- Divides a small exhaust silencer into two chambers; all the gas passes through it.
- Sits square across a round stainless can with a 53.6 mm bore, half-way along, and is welded to its wall.
- Inlet and tailpipe both have a 22 mm bore, one in each chamber. The baffle should break up the flow without choking the engine.
- Gas at up to 0.2 bar, pulsing, with oil in it. The can's wall reaches 350 °C, and the gas is hotter.
- Need: 200 a year, two for each drone.

The holes should together pass about as much as the pipe. A 22 mm bore has 380 mm². Nineteen holes of 5 mm have 373 mm², or 98% of it, and split one jet into many small ones.

They lie in rings of one, six and twelve. At least 4.5 mm of metal remains between neighbours, and 5 mm outside the last ring, so that welding does not reach the holes.

The disc is 53.4 mm across, 0.1 mm clear all round: it slides in and still leaves a gap small enough to weld. Even if the full 0.2 bar stood across it, the force would be about 45 N, so 1.21 mm sheet is enough.

The material is 304, like the can, so both grow alike for each degree. But the baffle has gas on both sides and runs hotter than the wall: for each 100 °C between them it grows about 0.09 mm more across, and strains the weld. Whether the weld bears that over many starts is still to be tested: run one silencer hot and cold many times, then cut it open and look for cracks. The laser cuts outline and holes in one go, and tumbling removes the burrs.

CAD program (FreeCAD, mm):

```python
"""Silencer baffle."""

import math
import FreeCAD as App
import Part
from FreeCAD import Vector

FLATS = [60 * k for k in range(6)]


def polar(r, angle):
    return (r * math.cos(math.radians(angle)), r * math.sin(math.radians(angle)))


CAN_D = 56
CAN_WALL = 1.2
CAN_END_T = 1.21
BAFFLE_HOLES, BAFFLE_HOLE_D = [(0, 0), *[polar(9.5, a) for a in FLATS], *[polar(19, a) for a in range(0, 360, 30)]], 5


def holes(places, d):
    return [Part.makeCylinder(d / 2, CAN_END_T + 2, Vector(x, y, -1)) for x, y in places]


baffle = Part.makeCylinder(CAN_D / 2 - CAN_WALL - 0.1, CAN_END_T)
baffle = baffle.cut(holes(BAFFLE_HOLES, BAFFLE_HOLE_D))

result = baffle
Part.show(result)
```
